A toy dog's head carries its own drive, which walks round a gear that stands still on the neck. Design that gear; it also keeps the head on. Heights are from the neck's top face, on the neck's axis.
- Neck: 22 mm journal with two screw pilots 6 mm to each side, and a 2.7 mm pin 6.6 mm behind the axis, 5.25 high. Leads need a 7 mm way up the middle.
- Drive pinion: module 0.6, 12 teeth, shifted +0.3, teeth 4.8 wide, 14.4 mm from the axis. Ratio 3:1. The teeth start 3.05 up; the foot below them, 3.2 mm across at its end, reaches down to 1.65 and needs a face to stand on.
- Head floor: 1.5 thick, with a 22.2 mm bore, running just below the neck's top. It has a lug 4 mm wide behind the journal, which must stop at 37° each way.
- Position switch: in the head, 8.65 up, 6.6 behind the axis; it needs a 3 x 2 mm magnet on the gear.
- Loads: 0.3 N m when a child forces the head; 8 N when the dog is lifted by it.

Three to one on a 12-tooth pinion makes 36 teeth. The pinion's shift is answered with -0.3, which keeps the centres at 14.4 mm.

At 0.3 N m the tooth force is 0.3 / 0.0108 = 28 N, or 28 / (4.8 x 0.6 x 0.35) = 28 MPa at the root. Moulded acetal bears that and runs dry against the pinion and the head's floor.

Below the teeth is a flange of 28 mm by 1.5 mm. Except at its notch it overlaps the floor's bore by 2.9 mm, so the head can't lift off, and the pinion's foot stands on its outer edge. A notch of 47° to each side leaves the lug its 37°, since the lug's own half width takes up 10°.

The gear is hollow from above, so the screws clamp the flange itself. A boss inside holds the magnet in a blind hole, 0.85 mm under the top. The neck's pin enters the same hole: it clocks the gear and shuts the magnet in.

The part in build123d (millimetres):

```python
"""Neck gear. Stands still on the neck. Its flange keeps the head on, and the notch in it stops the skull's lug. Straight ahead lies midway between the two edges that its magnet gives. z runs up the neck's axis from the head's centre, so that the neck's top face lies at -43.15; y runs back."""

import math
from build123d import *

WALL = 1.5
DRAFT = 1.5
RIB_DRAFT = 0.6
ROOT_R = 0.5
PINION_FORM, WHEEL_FORM = (0.95, 0.04), (1, 0.18)  # addendum and backlash, in modules
SCREW_HOLE = 2.6
HEAD_FLOOR = -45
MAGNET_D = 3
MAGNET_H = 2
LEAD_HOLE = 7
NECK_JOURNAL_R = 11
NECK_GEAR_SCREW_X = 6
NECK_MODULE = 0.6
NECK_TEETH = 36
NECK_SHIFT = 0.3
NECK_GEAR_TOP = -35
NECK_STOP = 37
NECK_LUG_HALF = 2
NECK_MAGNET_Y = 6.6
NECK_MAGNET_Z = NECK_GEAR_TOP - 0.9 - MAGNET_H


def polar(radius, angle, centre=(0, 0)):
    return centre[0] + radius * math.cos(math.radians(angle)), centre[1] + radius * math.sin(math.radians(angle))


def slope(angle):
    return math.tan(math.radians(angle))


def outline(circles, inset=0.0):
    """The face inside a belt that runs anticlockwise round circles (x, y, radius); a negative radius is a hollow."""
    circles = [(Vector(x, y), r - inset) for x, y, r in circles]
    if len(circles) == 1:
        return Face(Wire.make_circle(circles[0][1], Plane(circles[0][0])))
    pairs = list(zip(circles, circles[1:] + circles[:1]))
    outward = [math.degrees(math.atan2((b - a).Y, (b - a).X) - math.acos((p - q) / (b - a).length)) for (a, p), (b, q) in pairs]
    edges = []
    for ((a, p), (b, q)), before, after in zip(pairs, outward[-1:] + outward[:-1], outward):
        turn = (after - before) % 360 - (360 if p < 0 else 0)
        edges.append(Edge.make_three_point_arc(*(a + Vector(polar(p, before + turn * k / 2)) for k in range(3))))
        edges.append(Edge.make_line(a + Vector(polar(p, after)), b + Vector(polar(q, after))))
    return Face(Wire(edges))


def pad(circles, top, edge=0.0, inset=0.0, base=0.0, draft=DRAFT):
    """An outline extruded with draft from base to top, its top edge rounded; inset gives the room inside a wall."""
    if top < base:
        return pad(circles, -top, edge, inset, -base, draft).mirror(Plane.XY)
    with BuildPart() as block:
        extrude(outline(circles, inset).moved(Pos(0, 0, base)), top - inset - base, dir=(0, 0, 1), taper=draft)
        if edge - inset > 0.25:
            fillet(block.faces().sort_by(Axis.Z)[-1].edges(), edge - inset)
    return block.part.solid()


def post(at, d, tip, root, draft=RIB_DRAFT):
    """A round boss, or the pin that forms a hole, along z: d across at its tip and growing to its root."""
    plane = Plane((*at, tip), x_dir=(0.8, 0.6, 0), z_dir=(0, 0, 1 if root > tip else -1))
    length = abs(root - tip)
    return Solid.make_cone(d / 2, d / 2 + length * slope(draft), length, plane) if draft else Solid.make_cylinder(d / 2, length, plane)


def hole(at, d, z0, z1):
    return post(at, d, z0, z1, 0)


def toothed(teeth, module, shift=0.0, turn=0.0):
    """The face of an involute gear of 20 degrees, with a tooth on the line at that turn."""
    pitch = module * teeth / 2
    addendum, backlash = PINION_FORM if shift > 0 else WHEEL_FORM
    base, tip, root = pitch * math.cos(math.radians(20)), pitch + module * (addendum + shift), pitch - module * (1.25 - shift)
    involute = lambda r: math.tan(a := math.acos(min(base / r, 1))) - a
    half = lambda r: math.degrees((module * (math.pi / 2 + 2 * shift * slope(20)) - backlash * module) / (2 * pitch) + involute(pitch) - involute(r))
    start = max(base, root)
    flank = [start, (2 * start + tip) / 3, tip]
    edges = []
    for k in range(teeth):
        a = turn + 360 * k / teeth
        up, down = [polar(r, a - half(r)) for r in flank], [polar(r, a + half(r)) for r in flank[::-1]]
        gap = [down[-1], *([polar(root, a + half(start)), polar(root, a + 360 / teeth - half(start))] if root < start else []), polar(start, a + 360 / teeth - half(start))]
        edges += [Edge.make_three_point_arc(*up), Edge.make_line(up[-1], down[0]), Edge.make_three_point_arc(*down), *(Edge.make_line(p, q) for p, q in zip(gap, gap[1:]))]
    return Face(Wire(edges))


def cut(*shapes):
    add(list(shapes), mode=Mode.SUBTRACT)


def slab(face, z0, z1):
    return Solid.extrude(face.moved(Pos(0, 0, z0)), (0, 0, z1 - z0))


def sector(radius, span):
    """A face about the origin that reaches so many degrees to each side of +x."""
    arc = Edge.make_three_point_arc(*(polar(radius, k * span) for k in (-1, 0, 1)))
    return Face(Wire([Edge.make_line((0, 0), arc @ 0), arc, Edge.make_line(arc @ 1, (0, 0))]))


NECK_TOP = HEAD_FLOOR + WALL + 0.35
NECK_GEAR_SCREWS = [(-NECK_GEAR_SCREW_X, 0), (NECK_GEAR_SCREW_X, 0)]

reach = NECK_STOP + math.degrees(math.asin(NECK_LUG_HALF / (NECK_JOURNAL_R + 0.6)))
with BuildPart() as gear:
    add(hole((0, 0), 2 * NECK_JOURNAL_R + 6, NECK_TOP, NECK_TOP + WALL))
    cut(Rot(0, 0, 90) * slab(sector(20, reach), NECK_TOP, 0).cut(hole((0, 0), 2 * NECK_JOURNAL_R + 0.5, -50, 1)))
    add(slab(toothed(NECK_TEETH, NECK_MODULE, -NECK_SHIFT), NECK_TOP + WALL, NECK_GEAR_TOP))
    cut(pad([(0, 0, 8.8)], NECK_TOP + WALL, ROOT_R, base=NECK_GEAR_TOP + 1, draft=RIB_DRAFT).cut(pad([(0, NECK_MAGNET_Y, 2.7), (0, NECK_MAGNET_Y + 3, 2.7)], NECK_GEAR_TOP + 2, base=NECK_TOP, draft=RIB_DRAFT)))
    cut(hole((0, 0), LEAD_HOLE, -50, 0), *(hole(at, SCREW_HOLE, -50, 0) for at in NECK_GEAR_SCREWS), post((0, NECK_MAGNET_Y), MAGNET_D + 0.05, NECK_MAGNET_Z + MAGNET_H + 0.05, NECK_TOP - 1))

result = gear.part
```
